One of the two side plates of a swinging wheel arm on a tracked robot. Positions are from the arm's pivot.
- Pivot: a bush, 10.95 mm outside, whose 14 mm collar keeps the two plates 10 mm apart. The frame's plates stand 16 mm apart around the arm.
- Wheel axle, 8 mm: 24 forward, 46 down.
- Spring's pin: 30.5 forward, 32.5 up, held by an M4 screw through each plate. The screws' heads and 9 mm washers pass above the frame's plates, which end 27 mm above the pivot.
- Two M3-tapped spacers tie the plates: 4.5 aft, 14.5 down; and 8.5 forward, 9 up.
- A fixed 8 mm pin in the frame, 10.5 aft and 12.5 up, must stop the arm at both ends of a 33 degree swing that raises the wheel.
- The track's guide horns pass 17 mm below the axle.
- Worst load: 340 N on the wheel at the upper stop, where its lever is 45 mm; the spring carries 66 N of it.
- Wet and muddy; 1,800 a year.

The frame leaves 3 mm beside each plate's inner face. I use 2.5 mm aluminium 6061-T6, which swings with 0.5 mm to spare, so the M3 tie screws must be countersunk into the outer face.

The outline is a laser-cut crescent through the spring pin, pivot and axle. It ends less than 10 mm below the axle, clear of the horns. The pivot hole is reamed to 11 mm for the bush, and the axle hole is 8.1.

The stop is an arc slot at 16.3 mm radius, 9 mm wide for the 8 mm pin. Its arc is cut slightly short, so the extra width adds almost nothing to the swing. At the upper stop the pin takes (340 - 66) x 45 / 16.3 = 760 N, or 380 N a plate. Over 8 x 2.5 mm that is 19 MPa, light for this alloy.

Two small windows complete the plate.

CAD program (CadQuery, mm):

```python
"""Mirrored arm plate, drawn flat about the pivot: X is aft, Y is up, and the outer face is at Z = -2.5."""

import math
import cadquery as cq

clear = {3: 3.4, 4: 4.5, 5: 5.5, 6: 6.6}  # clearance holes
belt_t = 4
cleat_h = 5.5
pip_h = 0.3
wheel_d = 57
wheel_sink = 0.3  # into the rubber
wheel_z = pip_h + cleat_h + belt_t + wheel_d / 2 - wheel_sink
pivot_z = 84
arm_axle, arm_pin, arm_ties = (-24, wheel_z - pivot_z), (-30.5, 32.5), [(4.5, -14.5), (-8.5, 9)]  # from the pivot
arm_stop = (10.5, 12.5)
arm_swing = 33
arm_t = 2.5
pin_d = 8
bush_d = 11
cut_play = 0.5  # in laser-cut slots
axle_hole = 8.1


def heading(a, b):
    return math.degrees(math.atan2(b[1] - a[1], b[0] - a[0]))


def outline(corners):
    """A closed wire through corners (x, y, radius)."""
    points = [cq.Vector(x, y) for x, y, r in corners]
    path = cq.Workplane("XY")
    for i, p in enumerate(points):
        r = corners[i][2]
        back = (points[i - 1] - p).normalized()
        ahead = (points[(i + 1) % len(points)] - p).normalized()
        half = back.getAngle(ahead) / 2
        reach = r / math.tan(half)
        start, end = p + back * reach, p + ahead * reach
        middle = p + (back + ahead).normalized() * (r / math.sin(half) - r)
        path = path.lineTo(start.x, start.y) if i else path.moveTo(start.x, start.y)
        path = path.threePointArc((middle.x, middle.y), (end.x, end.y))
    return path.close()


def arc_slot(radius, start_angle, end_angle, width):
    """A closed wire round a slot that follows an arc about the origin."""

    def at(r, angle, along=0):
        a = math.radians(angle)
        return (r * math.cos(a) - along * math.sin(a), r * math.sin(a) + along * math.cos(a))

    inner, outer = radius - width / 2, radius + width / 2
    mid_angle = (start_angle + end_angle) / 2
    return (
        cq.Workplane("XY")
        .moveTo(*at(inner, start_angle))
        .threePointArc(at(inner, mid_angle), at(inner, end_angle))
        .threePointArc(at(radius, end_angle, width / 2), at(outer, end_angle))
        .threePointArc(at(outer, mid_angle), at(outer, start_angle))
        .threePointArc(at(radius, start_angle, -width / 2), at(inner, start_angle))
        .close()
    )


countersink_d = 6.8

swing = arm_swing

stop_r, stop_angle = math.hypot(*arm_stop), heading((0, 0), arm_stop)
short = math.degrees((cut_play - 0.05) / stop_r)  # the slot is wider than the pin, but no longer than its way

crank = outline(
    [(-37, 27, 5), (-37, 39, 5.5), (-10, 39, 45), (24, 15, 30), (18, -20, 48), (-22, -57.5, 8), (-36, -44.5, 7), (-12, -24, 22), (-14, 16, 16)]
).extrude(-arm_t)
for place, d in (((0, 0), bush_d), (arm_axle, axle_hole), (arm_pin, clear[4])):
    crank = crank.cut(cq.Workplane("XY").moveTo(*place).circle(d / 2).extrude(-arm_t))

for opening in (
    arc_slot(stop_r, stop_angle + short, stop_angle + swing - short, pin_d + 2 * cut_play),
    outline([(-19, 28, 0.7), (-5, 23.5, 0.7), (-5, 29, 0.7), (-16, 32.5, 0.7)]),
    outline([(-7, -9, 0.7), (-5, -19, 0.7), (0, -10, 0.7)]),
):
    crank = crank.cut(opening.extrude(-arm_t))

# tie screws, countersunk on the outer face, where the workplane's y points down
outer_face = cq.Workplane(cq.Plane(origin=(0, 0, -arm_t), xDir=(1, 0, 0), normal=(0, 0, -1)))
result = (
    crank.copyWorkplane(outer_face)
    .pushPoints([(y, -z) for y, z in arm_ties])
    .cskHole(clear[3], countersink_d, 90)
)
```
